Five power semiconductors in a server power unit give off 46 W together. This part cools them in the air that a fan draws along the unit.

Datum: x from the unit's face, along the air; y from its middle; z from the top of the circuit board.

- The devices stand in a row with their backs on a 0.3 mm pad, whose far face is at y = 13. Bodies are 5 mm thick and end at z = 25.7.
- M3 device screws: x = 137.5 at z = 15.7; x = 161, 184, 207 and 230 at z = 19.5.
- Device leads enter the board at y = 10.2, in wide solder lands.
- M3 screws come up through the board at x = 130 and 218.5, y = 16.9.
- Free room: x = 105 to 251, y up to 23.8, z up to 32. Capacitors 25 mm tall reach y = 5.
- 4,000 a year.

The section is the same all along the air's path, so this is an extrusion: 6063-T6, sawn to 135 mm, drilled and tapped.

A 4 mm spine stands behind the devices and gives their M3 screws 4 mm of full thread. Twelve fins, 0.9 mm thick at 2.65 mm pitch, run along the air. Most reach 6.3 mm beyond the spine, to y = 23.3. Their gaps there are 1.75 mm wide, shallow enough for a simple die. The top two also reach forward over the devices and the edge of the capacitors, in space that would stay empty; the lower of them clears the devices by 0.75 mm. In front of the spine the gap between these two is 11 mm deep, 6.3 times its width. That is too deep for a simple die, so the profile must go to an extruder who specialises in heat sinks.

In all this gives about 0.03 m² for 46 W. The temperature is to be measured.

The foot is a solid block, 5 mm wide and 8 mm high, tapped 6.5 mm deep from below. It stands back at y = 14.4, and the spine starts 3 mm above the board, so both keep clear of the solder lands.

The model, in CadQuery:

```python
"""Power sink."""

import cadquery as cq

SINK_X, SINK_Y, SINK_H, SPINE, SINK_FINS, SINK_FIN, FIN_TIPS = (113, 248), 13, 30, 4, 12, 0.9, (2, 23.3)
FOOT_Y, FOOT_H, FOOT_STEP = (14.4, 19.4), 8, 3  # the foot stands back from the lands of the leads
SINK_HOLES, SINK_TAP = [(x, sum(FOOT_Y) / 2) for x in (130, 218.5)], 6.5
BRIDGE_X, DIODE_X, MOSFET_X = 137.5, 184, (161, 207, 230)
GBJ, TO_247, SHOULDER = (30, 20, 11), (16, 21, 14.8), 4.7  # width, height and hole of each body; it stands on the shoulders of its leads
DEVICE_HOLES = [(BRIDGE_X, SHOULDER + GBJ[2])] + [(x, SHOULDER + TO_247[2]) for x in (DIODE_X, *MOSFET_X)]

length = SINK_X[1] - SINK_X[0]
pitch = (SINK_H - SINK_FIN) / (SINK_FINS - 1)

sink = (
    cq.Workplane("YZ", origin=(SINK_X[0], 0, 0))
    .moveTo(SINK_Y, FOOT_STEP)
    .rect(SPINE, SINK_H - FOOT_STEP, centered=False)
    .extrude(length)
    .moveTo(FOOT_Y[0], 0)
    .rect(FOOT_Y[1] - FOOT_Y[0], FOOT_H, centered=False)
    .extrude(length)
)
for k in range(SINK_FINS):  # the upper two reach over the transistors
    root = FIN_TIPS[0] if k >= SINK_FINS - 2 else FOOT_Y[0]
    sink = sink.moveTo(root, k * pitch).rect(FIN_TIPS[1] - root, SINK_FIN, centered=False).extrude(length)

device_holes = (
    cq.Workplane("XZ", origin=(0, SINK_Y, 0))
    .pushPoints(DEVICE_HOLES)
    .circle(3 / 2)
    .extrude(-(SPINE + 2))
)
foot_holes = cq.Workplane("XY").pushPoints(SINK_HOLES).circle(3 / 2).extrude(SINK_TAP)

result = sink.cut(device_holes).cut(foot_holes)
```
